The user fills a window robot's tank from below, after taking off a cloth, and then closes it by hand. The closure must hold in any attitude.

From the mouth of the neck, on its axis, in mm:

- Neck: bore 8, outside 11, length 5; beyond it the tank widens.
- Room in front: 10, to the cloth.
- Room to one side: a turning disc, whose rim is 8 from the axis and 2 in front of the mouth. The other sides are free.
- Behind the mouth: the housing's flat underside, 0.5 back, all round the neck.
- Pressure: the tank's own water, about 50 ml.
- Wet fingers must be able to pull it out.
- 60,000 a year.

A thread would need a second sealing part, so I use a push-in plug in silicone. Its 8.5 mm stem is 0.5 mm larger than the bore and seals along the whole neck. Just past the neck's inner end a 9.2 mm bead springs out and keeps the plug from creeping.

The stem is hollow with a 2 mm wall, open toward the tank, so it gives way as the bead passes through.

A 12 mm head, 1.6 mm thick, stops on the neck's mouth and stays clear of the disc's rim. From it a tab 6 mm wide reaches 12 mm from the axis for the fingers; it is fitted pointing along the rim, not toward it. The tab's back lies 0.9 mm off the housing, so a fingernail lifts its soft end before two fingers grip it. The mould parts at the head, away from the stem.

CAD program (build123d, mm):

```python
"""Filler plug."""

from functools import cache
from build123d import *

THIN_WALL = 1.5
DRAFT = 0.6
TANK_Z = (26.5, 47)
FILLER_Z = 23
PLUG_HEAD, PLUG_STEM, PLUG_BEAD = (12, 1.6), (8.5, 7), 9.2
ADD = Mode.ADD
ORIGIN = (0, 0)


def lug(a, b, width):
    """A bar with round ends from a to b."""
    with BuildSketch() as sketch:
        SlotCenterPoint(((a[0] + b[0]) / 2, (a[1] + b[1]) / 2), b, width)
    return sketch.sketch


def drafted(sketch, root, tip, draft=DRAFT):
    """A prism that has the sketch at height root and narrows toward tip."""
    face, way = sketch.faces()[0], Vector(0, 0, abs(tip - root))
    solid = Solid.extrude_taper(face, way, draft) if draft else Solid.extrude(face, way)
    return Pos(0, 0, root) * (solid if tip > root else solid.mirror(Plane.XY))


def draw(sketch, root, tip, draft=DRAFT, mode=ADD):
    add(drafted(sketch, root, tip, draft), mode=mode)


def plate(sketch, z0, z1, mode=ADD):
    draw(sketch, z0, z1, 0, mode)


def spun(profile):
    """A solid of revolution about z. A third number at a corner rounds it."""
    with BuildSketch(Plane.XZ) as section:
        Polygon(*(corner[:2] for corner in profile), align=None)
        for r, z, *radius in profile:
            if radius:
                fillet(section.vertices().sort_by_distance((r, z, 0))[0], radius[0])
    return Solid.revolve(section.sketch.faces()[0], 360, Axis.Z)


@cache
def make_filler_plug():
    (head, thick), (stem, length), neck = PLUG_HEAD, PLUG_STEM, TANK_Z[0] + THIN_WALL - FILLER_Z
    with BuildPart() as plug:  # its bead springs out behind the tank's floor
        add(spun([(0, -thick), (head / 2, -thick), (head / 2, 0), (stem / 2, 0), (stem / 2, neck), (PLUG_BEAD / 2, neck + 0.4), (stem / 2 - 0.7, length),
                  (stem / 2 - 2, length), (stem / 2 - 2, 0), (0, 0)]))
        plate(lug(ORIGIN, (0, -9), 6), -thick, -thick / 4)
    return plug.part


result = make_filler_plug()
```
